Loose electrolyte must not reach the vacuum pump of our pouch cell sealer. A trap behind the machine catches it, and this head joins the vacuum line to the trap's cup. Heights are from the bench.

- **Wall:** upright steel sheet. The line comes through it 68 mm up, in a straight G1/4 fitting; the hose bore is 6.5 mm. The fitting's hole is 22 mm wide. Level with it, 17.5 mm to each side of its middle, are 4.5 mm holes for M4 screws from inside.
- **Outlet:** a G1/4 elbow at the same height, on the side away from the wall.
- **Cup:** 40 mm across, 30 mm bore, shoulder 47 mm up. Its neck is M36 x 1.5 and 8.3 mm high, and its rim seals on a flat gasket 35 x 28 x 2. A gloved hand unscrews it daily and needs 20 mm between cup and wall.
- **Dip tube:** 9.04 mm outside, seated 5 mm deep. Incoming gas goes down it; gas leaves above it.
- **Room:** the machine's floor plate overhangs 90 mm up.

Pressure falls to -95 kPa, with solvent vapour. Plan for 200 a year.

The gas has to enter low, turn and leave high, all in one small block that also holds the cup. Milled 6061-T6, anodised, suits 200 a year. The block is 46 x 63 x 32 mm.

The cup's axis stands 40 mm from the wall, which leaves the 20 mm for fingers. The threaded recess is 10 mm deep. Neck and gasket add up to 10.3 mm, so the gasket is squeezed by 0.3 mm when the cup's shoulder meets the block. A 36.4 mm undercut ends the thread and keeps the 35 mm gasket from dropping out with the cup.

Two 7 mm passages rise from the recess, 13 mm apart. Each has 38 mm² against the hose's 33 mm², so neither throttles the line. One holds the dip tube's seat, the other opens in the ceiling. The G1/4 ports meet them from opposite sides and stop 10 mm apart. At least 5 mm of metal separates inlet from outlet. Two M4 threads beside the inlet hold the block to the wall.

The model, in OpenSCAD:

```openscad
// Trap head. Holds the cup a finger's width off the wall. The vacuum line goes down the dip tube and leaves through the ceiling.
// Drawn upright from the cup's axis at the block's underside, 47 mm above the bench; the wall is at y = -40.

$fn = 96;

PITCH = 0.7;         // ISO 261: M4
RELIEF = 2.65;
G14 = 13.16;         // ISO 228: G1/4
PIPE = [1.337, 12.5]; // pitch, depth of a port's thread
TRAP_SIDE = 46;
TRAP_H = 32;
TRAP_PORT_Z = 21;
TRAP_REACH = 40;
TRAP_THREAD = 36;
TRAP_RECESS = 10;
TRAP_SCREW_X = 17.5;
TRAP_UNDERCUT = 36.4;
TRAP_PASSAGE = 7;
TRAP_PASSAGE_Y = 6.5;
TRAP_PORT_END = 5;
TRAP_R = 3;
TRAP_SCREW_THREAD = 10;
DIP_D = 9;
DIP_SEAT = 5;
TRAP_PASSAGE_DEPTH = TRAP_PORT_Z + 2;
SIDES = [-1, 1];
eps = 0.01;

function tenths(x) = round(10 * x) / 10;

// A hole from z = 0 down.
module drilled(d, depth) {
    translate([0, 0, -depth])
        cylinder(d = d, h = depth + eps);
}

// A blind thread, drilled three pitches deeper.
module tapped(d, depth) {
    drilled(d, depth);
    drilled(tenths(d - PITCH), depth + 3 * PITCH);
}

module port(thread, depth) {
    drilled(thread, PIPE[1]);
    drilled(tenths(thread - PIPE[0]), depth);
}

module body() {
    linear_extrude(TRAP_H)
        translate([-TRAP_SIDE / 2 + TRAP_R, -TRAP_REACH + TRAP_R])
            offset(r = TRAP_R)
                square([TRAP_SIDE - 2 * TRAP_R, TRAP_REACH + TRAP_SIDE / 2 - 2 * TRAP_R]);
}

module head() {
    difference() {
        body();

        rotate([180, 0, 0]) {
            drilled(TRAP_THREAD, TRAP_RECESS);
            for (s = SIDES)
                translate([0, s * TRAP_PASSAGE_Y, 0])
                    drilled(TRAP_PASSAGE, TRAP_PASSAGE_DEPTH);
        }

        // thread relief, which also keeps the gasket in
        translate([0, 0, TRAP_RECESS])
            rotate([180, 0, 0])
                cylinder(d = TRAP_UNDERCUT, h = RELIEF);

        // dip tube
        translate([0, -TRAP_PASSAGE_Y, TRAP_RECESS])
            rotate([180, 0, 0])
                drilled(DIP_D, DIP_SEAT);

        // in, with the screws beside it
        translate([0, -TRAP_REACH, TRAP_PORT_Z])
            rotate([90, 0, 0]) {
                port(G14, TRAP_REACH - TRAP_PORT_END);
                for (s = SIDES)
                    translate([s * TRAP_SCREW_X, 0, 0])
                        tapped(4, TRAP_SCREW_THREAD);
            }

        // out
        translate([0, TRAP_SIDE / 2, TRAP_PORT_Z])
            rotate([-90, 0, 0])
                port(G14, TRAP_SIDE / 2 - TRAP_PORT_END);
    }
}

head();
```
